The upper arm of our robot is a tube with a joint drive at each end. Design the piece between tube and drive; the same one serves both ends, 6,000 a year.

From the drive's face, z = 0, toward the tube, in mm:
- Drive: Ø115.2 face with a Ø92 register bore 3.5 deep, twelve M4 threads on Ø102 from 15°, and a Ø3 dowel at 0° on the same circle, standing out 2.5.
- Tube: aluminium, Ø86 outside, bored to Ø81 for the first 21. It starts at z 6.8. A Ø3 cross dowel goes through its wall at z 16.5, on the 0° side, and must find a hole in your piece.
- Screws can be reached only from the tube's side; their heads are Ø7.
- Power and data wires run through the middle.

The joint must bear 190 Nm of bending when a brake catches, and drives are exchanged in the field. Indoor use.

Field exchange means screws toward the drive; the tube's side can be permanent, so it is bonded. The piece is round and turned from 6061-T6.

The flange is Ø115 and 4.5 mm thick. Under 190 Nm the most loaded screw sees 4 × 190 / (12 × 0.102) = 620 N, well below what an M4 can be tightened to. Bending at the flange's root is then about 43 MPa. A 2 mm radius leads into the collar and still leaves 2 mm beside the screw heads.

A spigot 20 mm long enters the tube with 0.06 mm of glue all round. The bond shears at 190,000 / (π × 40.4² × 20) = 1.9 MPa, which structural adhesive bears easily. The collar ends at z 6.5, 0.3 mm short of the tube, so the spigot can shift until the cross dowel's holes line up.

The Ø75 bore leaves the wires free and the spigot 2.9 mm thick. The face dowel's hole is blind, 2.8 mm deep.

The part in CadQuery (millimetres):

```python
"""Tube flange."""

import math
import cadquery as cq

CLEARANCE = {2: 2.2, 2.5: 2.7, 3: 3.4, 4: 4.5, 6: 6.6}
LEAD_IN, TWIST_PLAY, GLUE_PLAY = 0.5, 0.1, 0.06  # plays on the diameter, but GLUE_PLAY on the radius


class Module:
    """Sizes of one joint drive. This piece uses only a few, for its rim, register, screws and dowel."""

    def __init__(self, radius, bolt_r, ribs, pilot_r, pilot, port_dowels):
        self.rim_r = radius - 0.5
        self.bolt_r = bolt_r
        self.pilot_r, self.pilot = pilot_r, pilot
        self.port_dowels = port_dowels
        self.port_angles = [(k + 0.5) * 360 / ribs for k in range(ribs)]


LARGE = Module(radius=58, bolt_r=51, ribs=12, pilot_r=46, pilot=3, port_dowels=(0,))
UPPER_TUBE_D = 86
TUBE_WALL = 3
SPIGOT = 20
DOWEL_D = 3
DOWEL_LENGTH = 6
TUBE_FLANGE = 4.5
TUBE_COLLAR = 6.5
COLLAR_R = UPPER_TUBE_D / 2 + 0.5
COLLAR_BLEND = TUBE_COLLAR - TUBE_FLANGE


def polar(r, angle, z=0):
    return (r * math.cos(math.radians(angle)), r * math.sin(math.radians(angle)), z)


def circle_of(r, angles, z=0):
    return [polar(r, a, z) for a in angles]


def round_body(*points):
    """A round piece, from the (radius, z) corners of its half section."""
    return cq.Workplane("XZ").polyline(points).close().revolve(360, (0, 0, 0), (0, 1, 0))


def reamed(d, depth, drilled):
    """A blind reamed hole that goes up from z = 0."""
    return round_body((0, 0), (d / 2, 0), (d / 2, depth), (d / 2 - 0.1, depth), (d / 2 - 0.1, drilled), (0, drilled))


def pilot_corners(j, z):
    r = j.pilot_r - TWIST_PLAY / 2
    return (r - LEAD_IN, z - j.pilot), (r, z - j.pilot + LEAD_IN), (r, z)


def spigot_r(tube_d):
    return tube_d / 2 - TUBE_WALL + 0.5 - GLUE_PLAY


def cross_dowel(d, z, side):
    """The mouth of a dowel's hole through a tube and its spigot, on the side of +x or -x."""
    return cq.Workplane(cq.Plane(origin=(side * d / 2, 0, z), xDir=(0, 1, 0), normal=(side, 0, 0)))


def spigot_corners(tube_d, z):
    r = spigot_r(tube_d)
    return (r, z), (r, z + SPIGOT - LEAD_IN), (r - LEAD_IN, z + SPIGOT)


TUBE_FLANGE_BORE_R = 37.5
FLANGE_DOWEL_HOLE = (2.8, 3.4)
FLANGE_OUTLINE = [*pilot_corners(LARGE, 0), (LARGE.rim_r, 0), (LARGE.rim_r, TUBE_FLANGE - 0.8), (LARGE.rim_r - 0.8, TUBE_FLANGE),
                  (COLLAR_R + COLLAR_BLEND, TUBE_FLANGE)]
SPIGOT_OUTLINE = [*spigot_corners(UPPER_TUBE_D, TUBE_COLLAR), (TUBE_FLANGE_BORE_R, TUBE_COLLAR + SPIGOT)]
BLEND_MIDDLE = COLLAR_BLEND * (1 - math.sqrt(0.5))

piece = (
    cq.Workplane("XZ")
    .moveTo(TUBE_FLANGE_BORE_R, -LARGE.pilot)
    .polyline(FLANGE_OUTLINE, includeCurrent=True)
    .threePointArc((COLLAR_R + BLEND_MIDDLE, TUBE_FLANGE + BLEND_MIDDLE), (COLLAR_R, TUBE_COLLAR))  # the collar blends into the flange
    .polyline(SPIGOT_OUTLINE, includeCurrent=True)
    .close()
    .revolve(360, (0, 0, 0), (0, 1, 0))
)

screw_holes = (
    cq.Workplane("XY")
    .pushPoints(circle_of(LARGE.bolt_r, LARGE.port_angles))
    .circle(CLEARANCE[4] / 2)
    .extrude(TUBE_FLANGE)
)
piece = piece.cut(screw_holes)

for place in circle_of(LARGE.bolt_r, LARGE.port_dowels):
    piece = piece.cut(reamed(DOWEL_D, *FLANGE_DOWEL_HOLE).translate(place))

piece = piece.cut(
    cross_dowel(UPPER_TUBE_D, TUBE_COLLAR + SPIGOT / 2, 1).circle(DOWEL_D / 2).extrude(-(DOWEL_LENGTH + 1))
)

result = piece
```
